This corner piece joins two frame beams of a folding drone, and carries one rotor arm and one leg. Origin: where the beams' axes cross; x aft, y right, z up.

- Side beam ends at x = -89, cross beam at y = -70. Seats: 16.4 x 46.4 mm, 3.2 mm corners, 26 deep; 5.5 mm holes above and below, 7 and 18 from the end.
- The arm's axis passes (-36, 11, 16) and runs out level, 53 degrees from aft toward the right. Its knuckle, 46 high with bushes, turns on an upright 10 mm pin at (-53.7, 23.8). Its stop face lies 11 mm inboard of that axis point.
- The latch pulls 800 N on an upright 6 mm pin at (-10.2, -6.5).
- Leg seat: z = -25, M5 at (18, -42.6) and (26, -56.5). Battery cage: same level, M4 at (-55, -15) and (-32, -31).
- Leads and a hose run between the side beam's conduits, the tail and the arm.
- Keep clear of the deck that lies on the cross beam (z = 25, out to y = -38), the battery (corner at (-25, -56)) and the cover from z = 46 up.

The rotor lifts 210 N, 512 mm out. 500 a year.

Lift at the arm's end gives 210 N x 512 mm = 108 N m, and the hinge has to hold it square. I use a fork with two lugs, each 6.9 mm thick and 46.2 mm apart. Their middles are 53 mm apart, so each takes 2.0 kN, or 29 MPa on the 10 mm pin.

The piece is milled from a 6061-T6 block in several set-ups. A casting would still need the fork, stop face, pin bores and spigots machined.

Spigots of 16.2 x 46.2 x 25 mm leave 0.1 mm of glue all round in the beams, and M5 threads hold them as well. Between fork and beams the block is hollowed into an open chamber with a 5 mm floor. A 28 mm square window leads from it to the arm, and drilled ways meet the side beam's conduits. The leg hangs under a 10 mm thick wing, and the cage's M4 threads are cut in the floor.

The model, in CadQuery:

```python
"""Rear right node.

The solid's origin lies on the arm's axis, at (-36.1, 10.6, 16) from the brief's datum; X runs out along the arm, 53 degrees from aft toward the right, and Z up.
Places on the frame are given in the aircraft's own lines, where the beams' axes cross at (210, 142, 365)."""

import math
import cadquery as cq

SIDES = (-1, 1)  # left and right, or front and rear
WHEELBASE, ROTOR_X, ARM_HEADING = 1480, 482, 53
ROTOR_Y = math.sqrt((WHEELBASE / 2) ** 2 - ROTOR_X**2)
REAR_ARM_Z = 381  # the rear arms fold over the front ones, with room for an unlatched arm's droop
ARM_LENGTH = 512
BEAM_H = 50
BEAM_Z = 365
BEAM_BOTTOM = BEAM_Z - BEAM_H / 2
SIDE_BEAM_Y, SIDE_BEAM_END, CROSS_BEAM_X, CROSS_BEAM_END = 142, 121, 210, 72
BEAM_SEAT, BEAM_SEAT_R, SPIGOT_LENGTH, GLUE_LINE, SPIGOT_SCREWS = (16.4, 46.4), 3.2, 25, 0.1, (7, 18)
CONDUITS = {"Hose conduit": (10, 2.1, 11.5), "Power conduit": (14, -0.1, -1.1), "Trunk conduit": (7, -3.6, -11.8)}  # diameter, then outward and up from the beam's axis
WAY_DEPTH = 46
NODE_BACK, NODE_WALL, NODE_FLOOR, NODE_R, TOWER_Y, WING_H, WING_Y = -43, 3, 5, 10.5, 106, 10, 80.5
NODE_FLANK_Y = 151.5
PIN_D = 10
PIN_Y = 22
BUSH_FLANGE = 1
STOP_X, LUG_TIP, LUG_Z, LUG_POCKET = -11, 12, 30, 2.5
SOCKET_H = 44
FORK_GAP = SOCKET_H + 2 * BUSH_FLANGE + 0.2
CATCH_X = 2
CATCH_D = 6
LATCH_Y = -31
DOWEL_GRIP = 0.02
SKID_Y = 161
SKID_LEAN = 12
LEG_RAKE = 20
SLEEVE_D = 35
SKID_Z = SLEEVE_D / 2
SKID_CORNERS = [(-277, 88), (-242, SKID_Z), (-121, SKID_Z), (-55, 97), (103, 97), (180, SKID_Z), (352, SKID_Z)]
LEG_BOLT_Y = 8
CAGE_SCREWS = [(155, 127), (178, 111)]
PITCH = {3: 0.5, 4: 0.7, 5: 0.8, 6: 1, 8: 1.25, 10: 1, 12: 1}  # M10 and M12 are fine
CLEARANCE = {3: 3.4, 4: 4.5, 5: 5.5, 6: 6.6}
UP, DOWN = (0, 0, 1), (0, 0, -1)


def sin(angle):
    return math.sin(math.radians(angle))


def cos(angle):
    return math.cos(math.radians(angle))


def tan(angle):
    return math.tan(math.radians(angle))


def both_halves(corners):
    """The corners of one half, and those of its mirror image across the first axis."""
    return [*corners, *((c[0], -c[1], *c[2:]) for c in reversed(corners) if c[1])]


def prism(corners, start, end):
    """An outline through corners (u, v) or (u, v, radius), extruded between two heights."""
    sketch = cq.Workplane("XY").workplane(offset=start)
    points = [cq.Vector(c[0], c[1], 0) for c in corners]
    for k, corner in enumerate(corners):
        back, on = ((points[j % len(points)] - points[k]).normalized() for j in (k - 1, k + 1))
        r = corner[2] if len(corner) > 2 else 0
        half = back.getAngle(on) / 2
        reach = r / math.tan(half) if r else 0
        first = points[k] + back * reach
        sketch = sketch.lineTo(first.x, first.y) if k else sketch.moveTo(first.x, first.y)
        if r:
            middle = points[k] + (back + on).normalized() * (r / math.sin(half) - r)
            last = points[k] + on * reach
            sketch = sketch.threePointArc((middle.x, middle.y), (last.x, last.y))
    return sketch.close().extrude(end - start)


def bore(at, along, d, depth, tapped=False, blind=False):
    """A hole of full diameter to depth. A blind one ends in the drill's point, a blind thread three pitches further on."""
    r, end = d / 2, depth
    profile = [(0, 0), (r, 0), (r, depth)]
    if blind and tapped:
        r, end = r - PITCH[d] / 2, depth + 3 * PITCH[d]
        profile += [(r, depth), (r, end)]
    point = r / tan(59) if blind else 0
    profile.append((0, end + point))
    solid = cq.Workplane("XZ").polyline(profile).close().revolve(360, (0, 0, 0), (0, 1, 0)).val()
    return solid.moved(cq.Plane(origin=at, normal=along).location)


HINGE_X, HINGE_Y = ROTOR_X - ARM_LENGTH * cos(ARM_HEADING), ROTOR_Y - ARM_LENGTH * sin(ARM_HEADING)
LEG_AZIMUTH = math.degrees(math.atan2(cos(LEG_RAKE) * sin(SKID_LEAN), sin(LEG_RAKE)))


def in_node(x, y, *rest):
    """A point of the frame's rear right quarter, in the hinge's frame."""
    dx, dy = x - HINGE_X, y - HINGE_Y
    return (dx * cos(ARM_HEADING) + dy * sin(ARM_HEADING), dy * cos(ARM_HEADING) - dx * sin(ARM_HEADING), *rest)


def from_node(u, v):
    return HINGE_X + u * cos(ARM_HEADING) - v * sin(ARM_HEADING), HINGE_Y + u * sin(ARM_HEADING) + v * cos(ARM_HEADING)


def on_line(u, x=None, y=None):
    """The point of the hinge's line X = u that lies at the frame's x or y."""
    x0, y0 = from_node(u, 0)
    return (u, (x0 - x) / sin(ARM_HEADING) if y is None else (y - y0) / cos(ARM_HEADING))


def leg_point(z):
    """The rear right leg's centre line at a height."""
    x0, z0 = SKID_CORNERS[-1]
    return x0 - (z - z0) / cos(SKID_LEAN) * tan(LEG_RAKE), SKID_Y - (z - SKID_Z) * tan(SKID_LEAN)


SPIGOT_HALF_W, SPIGOT_HALF_H = (size / 2 - GLUE_LINE for size in BEAM_SEAT)


def leg_bolt_points():
    x, y = leg_point(BEAM_BOTTOM)
    return [in_node(x - side * LEG_BOLT_Y * sin(LEG_AZIMUTH), y + side * LEG_BOLT_Y * cos(LEG_AZIMUTH)) for side in SIDES]


def node_bores():
    """For the node of a clockwise rotor; the other is its mirror image."""
    z = BEAM_Z - REAR_ARM_Z
    floor = BEAM_BOTTOM - REAR_ARM_Z
    spots = [in_node(SIDE_BEAM_END - inset, SIDE_BEAM_Y) for inset in SPIGOT_SCREWS] + [in_node(CROSS_BEAM_X, CROSS_BEAM_END - inset) for inset in SPIGOT_SCREWS]
    bores = [bore((0, PIN_Y, LUG_Z), DOWN, PIN_D, 2 * LUG_Z), bore((CATCH_X, LATCH_Y, LUG_Z), DOWN, CATCH_D - DOWEL_GRIP, 2 * LUG_Z)]
    bores += [bore((*at, z + SPIGOT_HALF_H), DOWN, 5, 11, tapped=True, blind=k > 1) for k, at in enumerate(spots)]
    bores += [bore((*at, z - SPIGOT_HALF_H), UP, 5, 11 if k > 1 else 7.5, tapped=True, blind=True) for k, at in enumerate(spots)]
    bores += [bore((*at, floor), UP, CLEARANCE[5], WING_H + 1) for at in leg_bolt_points()]
    along = (cos(ARM_HEADING), -sin(ARM_HEADING), 0)
    bores += [bore((*in_node(SIDE_BEAM_END - SPIGOT_LENGTH, SIDE_BEAM_Y + out), z + up), along, d, WAY_DEPTH, blind=True) for d, out, up in CONDUITS.values()]
    return bores + [bore((*in_node(*at), floor), UP, 4, NODE_FLOOR + 2, tapped=True) for at in CAGE_SCREWS]


z = BEAM_Z - REAR_ARM_Z
floor, top = BEAM_BOTTOM - REAR_ARM_Z, LUG_Z
inner_y, outer_y = SIDE_BEAM_Y - SPIGOT_HALF_W, SIDE_BEAM_Y + SPIGOT_HALF_W
inner_x, outer_x = CROSS_BEAM_X - SPIGOT_HALF_W, CROSS_BEAM_X + SPIGOT_HALF_W
side_root = [in_node(SIDE_BEAM_END, inner_y), in_node(SIDE_BEAM_END, outer_y)]
cross_root = [in_node(outer_x, CROSS_BEAM_END), in_node(inner_x, CROSS_BEAM_END)]
cheek = PIN_Y + 8
flare = [in_node(SIDE_BEAM_END + 1.5, outer_y, NODE_R), in_node(SIDE_BEAM_END + 7.5, NODE_FLANK_Y)]  # thickens the wall beside the cable ways
gusset = [*flare, ((NODE_FLANK_Y - HINGE_Y - cheek * cos(ARM_HEADING)) / sin(ARM_HEADING), cheek, NODE_R), (STOP_X, cheek)]
heel = (*on_line(STOP_X, x=outer_x), 8)
back = [(*on_line(NODE_BACK, x=inner_x), NODE_R), (*on_line(NODE_BACK, y=inner_y), NODE_R)]
part = prism([*side_root, *gusset, heel, *cross_root, *back], floor, top)

x, y = leg_point(BEAM_BOTTOM)
wing = [(outer_x - 2, CROSS_BEAM_END), (outer_x, CROSS_BEAM_END), (outer_x, WING_Y, 5.2), (x + 17, WING_Y, 10), (x + 17, y + 17, 14)]
u, v = on_line(STOP_X, y=y + 17)
part = part.union(prism([*(in_node(*corner) for corner in wing), (u, v, NODE_R), (u, v + 4), (u - 3, v + 4)], floor, floor + WING_H))
part = part.cut(prism([in_node(150, 40), in_node(260, 40), in_node(260, TOWER_Y), in_node(150, TOWER_Y)], z + BEAM_H / 2, top))

# Spigots, rounded to the corners of their seats and with a lead-in at the sides
plan = both_halves([(0, SPIGOT_HALF_W), (SPIGOT_LENGTH - 0.8, SPIGOT_HALF_W), (SPIGOT_LENGTH, SPIGOT_HALF_W - 0.8)])
spigot = (
    cq.Workplane("XY")
    .box(SPIGOT_LENGTH, 2 * SPIGOT_HALF_W, 2 * SPIGOT_HALF_H, centered=(False, True, True))
    .edges("|X")
    .fillet(BEAM_SEAT_R - GLUE_LINE)
    .intersect(prism(plan, -BEAM_H, BEAM_H))
)
for start, heading in ((in_node(SIDE_BEAM_END, SIDE_BEAM_Y), 180 - ARM_HEADING), (in_node(CROSS_BEAM_X, CROSS_BEAM_END), -90 - ARM_HEADING)):
    part = part.union(spigot.rotate((0, 0, 0), (0, 0, 1), heading).translate((*start, z)))

# Fork
lug = [(STOP_X - 2, LATCH_Y - 22), (STOP_X, LATCH_Y - 22), (STOP_X, LATCH_Y - 13, NODE_R), (LUG_TIP, LATCH_Y - 7, 7), (LUG_TIP, PIN_Y + 11, 11), (-3, PIN_Y + 11, 5), (-7.5, cheek, NODE_R), (STOP_X - 2, cheek)]
pocket = cq.Workplane("XY").box(14, PIN_Y - LATCH_Y - 21, LUG_POCKET).edges("|Z").fillet(5.5)
for up in SIDES:
    part = part.union(prism(lug, *sorted((up * FORK_GAP / 2, up * LUG_Z))))
    part = part.cut(pocket.translate((0, (LATCH_Y + PIN_Y - 3) / 2, up * (LUG_Z - LUG_POCKET / 2))))

# Chamber and its window toward the arm
near, far = STOP_X - 4, NODE_BACK + NODE_WALL
chamber = [on_line(near, y=outer_y - NODE_WALL), on_line(near, x=outer_x - NODE_WALL), on_line(far, x=outer_x - NODE_WALL), on_line(far, y=outer_y - NODE_WALL)]
part = part.cut(prism([(*corner, NODE_R) for corner in chamber], floor + NODE_FLOOR, top))
window = cq.Workplane("XY").box(11, 28, 28).edges("|X").fillet(6.5)
part = part.cut(window.translate((STOP_X - 5.5, 0, 0)))

for hole in node_bores():
    part = part.cut(cq.Workplane(obj=hole))

result = part
```
